At the open end of each half of a double-inlet fan wheel, 48 blades need a part that holds their tips at equal spacing while air enters through its middle. Every blade has two claws, 3 mm wide and 0.6 mm thick, to be clinched over it: one about 103 mm from the axis, leaning 20° back from the radius, and one about 118 mm out, 3.3° further on and leaning 67° forward, the blade itself lying between radii of 100.7 and 119.1 mm. A fixed inlet bell with a 198 mm throat ends 4 mm away, the assembled wheel has to pass a mouth 247 mm high, at 1,350 rpm each blade pulls outward here with 14 N, and 6,000 are required a year.

The blades try to fly outward, and this ring ties them together. Their pull makes a hoop tension of 48 x 14 / 2π = 107 N. Through the inner slots about 23 mm² of metal remains, so the blades add about 5 MPa and flat 1.2 mm galvanised sheet is ample.

The bore is 198 mm, matching the bell's throat, so the ring puts no step in the air's way. The outside is 243 mm: it covers the blades' tips and still passes the 247 mm mouth.

The 96 slots measure 3.4 x 1.25 mm. That is wider than the claws need, but a slot narrower than the sheet's thickness would overload its punch. Each slot is therefore set so that the claw's back lies 0.07 mm from one wall; under load the outer claw bears there. 

Ring and slots are blanked in a compound die, which keeps the spacing equal for balance.

The part in CadQuery (millimetres):

```python
"""End ring."""

import math

import cadquery as cq

THIN = 0.61
STOUT = 1.21
THROAT = 198
WHEEL_D = 243
BLADES = 48
RING_BORE = THROAT
BLADE = [(4.5, 9, 90), (4.5, 0, 0)]
BLADE_ROOT = 100.7
BLADE_LEAN = -20
CLAW_SLOT, CLAW_PLAY = (3.4, 1.25), 0.07  # the claw's back bears on the slot's wall


def turned(angle):
    return cq.Location((0, 0, 0), (0, 0, 1), angle)


def face_lands(legs, thickness, start=(0, 0, 0), heading=0):
    """The middles of the flats on the underside of bent sheet. Each leg is a flat and a bend; a positive angle turns toward the metal."""
    at, lands = cq.Location(start) * turned(heading), []
    for flat, radius, angle in legs:
        if flat:
            lands.append(at * cq.Location((flat / 2, 0, 0)))
            at = at * cq.Location((flat, 0, 0))
        if angle:
            side = math.copysign(radius + thickness * (angle > 0), angle)
            at = at * cq.Location((0, side, 0)) * turned(angle) * cq.Location((0, -side, 0))
    return lands


BLADE_LANDS = face_lands(BLADE, THIN, (BLADE_ROOT, 0, 0), BLADE_LEAN)
CLAW_SLOTS = [
    turned(i * 360 / BLADES) * land * cq.Location((0, CLAW_SLOT[1] / 2 - CLAW_PLAY, 0))
    for i in range(BLADES)
    for land in BLADE_LANDS
]
bore = RING_BORE

plate = (
    cq.Workplane("XY")
    .circle(WHEEL_D / 2)
    .circle(bore / 2)
    .pushPoints(CLAW_SLOTS)
    .rect(*CLAW_SLOT)
    .extrude(STOUT)
)

result = plate
```
